This is the long lower wall of a delivery robot, 490 mm between its corner pieces. It joins base plate to deck and holds a light strip. Positions are along from its middle, depth behind its outer face, and height z from the floor.

- Base plate: top at z 144, edge at depth 4; M4 screws from below at 0 and ±210, depth 10.
- Deck: underside at z 274.5; M4 screws from above at 0, ±186 and ±224, depth 22.5. Screw heads 9.5 mm wide hang under it at ±205, depth 12.
- Light: 10 mm tape behind a slide-in diffuser centred at z 239.5, face 13.1 mm high, foot 15.1 mm, 8 mm deep overall. Leads leave behind at ±230.
- Range sensor: 10 mm barrel at 0, z 157; 2.2 mm screws at ±45.
- Tyres underneath rise to z 130.4.

It carries at most half the loaded robot, 170 N. 200 a year.

Everything except the holes runs the full length, so one 6063 extrusion can be wall, flanges and lamp channel at once. It is sawn to 490 mm, drilled and anodised. The load is small, 170 N on a 1.5 mm skin, so the details set the section.

Flanges at foot and head are 2 mm thick and swell to 5 mm beads where the screws go, which gives M4 seven turns of thread. The head flange has 11 mm holes over the hanging screw heads.

The channel opens 13.5 mm high through the skin and is 15.5 mm high behind, so two 1 mm lips hold the diffuser. Lead holes of 5 mm pierce its back. The barrel gets a 10.5 mm hole and its screws 2.6 mm ones.

The skin runs down past the base plate's edge to z 132, and hides it, yet stays 1.6 mm above the highest tyre. Two shallow grooves line the face.

The part in CadQuery (millimetres):

```python
"""Side wall."""

import cadquery as cq

HALF_L, CORNER_R = 290, 45
FLAT_Y = HALF_L - CORNER_R  # half length of the flat face
BASE_Z = 142
BASE_T = 2
BASE_TOP = BASE_Z + BASE_T
DECK_TOP, DECK_T = 276, 1.5
WALL_TOP = DECK_TOP - DECK_T
CLEAR = {2.2: 2.6, 3: 3.4, 4: 4.5, 5: 5.5, 6: 6.6}  # clearance holes, ISO 273
SKIRT_Z = 132
GROOVE_H = 3
GROOVE_D = 1.8
SIDE_GROOVES_Z = (142, 265.5)
LIGHT_Z = 239.5
LIGHT_H = 13.5
SKIN, WEB, FLANGE_T = 1.5, 1.5, 5  # walls of the section
CHANNEL_DEPTH = 8
CHANNEL_LIP = 1
LEAD_IN = 15
LEAD_HOLE_D = 5
FOOT_HOLE, FOOT_DEPTH = 10, 14.5  # lower flange
HEAD_HOLE, HEAD_DEPTH, HEAD_T, BEAD_W, HEAD_CLEAR_D = 22.5, 27, 2, 9, 11  # upper flange
SIDE_FOOT_Y = (-210, 0, 210)  # screws from the base plate
SIDE_HEAD_Y = (-224, -186, 0, 186, 224)  # screws from the deck, on both sides of each screw head that hangs under it
FITTING_SLOTS_Z = (157, 139)
RANGER_D = 10
FITTING_SCREW_Y = 45
SIDE_POST_Y, SIDE_POST_DEPTH = 205, 12
BOTH = (1, -1)


def span(y0, y1, z0, z1):
    """A bar over the length of the wall, between two pairs of limits: depth, height."""
    return (
        cq.Workplane("YZ", origin=(-FLAT_Y, 0, 0))
        .moveTo(y0, z0)
        .rect(y1 - y0, z1 - z0, centered=False)
        .extrude(2 * FLAT_Y)
    )


def drills(plane, origin, xs, d, length):
    """Cylinders in a row along the wall."""
    return (
        cq.Workplane(plane, origin=origin)
        .pushPoints([(x, 0) for x in xs])
        .circle(d / 2)
        .extrude(length)
    )


# skin, flanges and light channel
half = LIGHT_H / 2 + CHANNEL_LIP
bar = (
    span(0, SKIN, SKIRT_Z, WALL_TOP)
    .union(span(0, FOOT_DEPTH, BASE_TOP, BASE_TOP + HEAD_T))
    .union(span(FOOT_DEPTH - BEAD_W, FOOT_DEPTH, BASE_TOP, BASE_TOP + FLANGE_T))
    .union(span(0, HEAD_DEPTH, WALL_TOP - HEAD_T, WALL_TOP))
    .union(span(HEAD_DEPTH - BEAD_W, HEAD_DEPTH, WALL_TOP - FLANGE_T, WALL_TOP))
    .union(span(0, CHANNEL_DEPTH + WEB, LIGHT_Z - half - WEB, LIGHT_Z + half + WEB))
    .cut(span(SKIN, CHANNEL_DEPTH, LIGHT_Z - half, LIGHT_Z + half))
    .cut(span(0, SKIN, LIGHT_Z - LIGHT_H / 2, LIGHT_Z + LIGHT_H / 2))
)

for z in SIDE_GROOVES_Z:
    bar = (
        bar
        .union(span(0, GROOVE_D + WEB, z - GROOVE_H / 2 - WEB, z + GROOVE_H / 2 + WEB))
        .cut(span(0, GROOVE_D, z - GROOVE_H / 2, z + GROOVE_H / 2))
    )

# holes in the flanges
bar = (
    bar
    .cut(drills("XY", (0, FOOT_HOLE, BASE_TOP), SIDE_FOOT_Y, 4, FLANGE_T))
    .cut(drills("XY", (0, HEAD_HOLE, WALL_TOP), SIDE_HEAD_Y, 4, -FLANGE_T))
    .cut(drills("XY", (0, SIDE_POST_DEPTH, WALL_TOP), [k * SIDE_POST_Y for k in BOTH], HEAD_CLEAR_D, -HEAD_T))
)

# holes through the channel web and the skin; the normal of XZ is -Y
bar = (
    bar
    .cut(drills("XZ", (0, CHANNEL_DEPTH, LIGHT_Z), [k * (FLAT_Y - LEAD_IN) for k in BOTH], LEAD_HOLE_D, -WEB))
    .cut(drills("XZ", (0, 0, FITTING_SLOTS_Z[0]), [0], RANGER_D + 0.5, -SKIN))
    .cut(drills("XZ", (0, 0, FITTING_SLOTS_Z[0]), [k * FITTING_SCREW_Y for k in BOTH], CLEAR[2.2], -SKIN))
)

result = bar
```
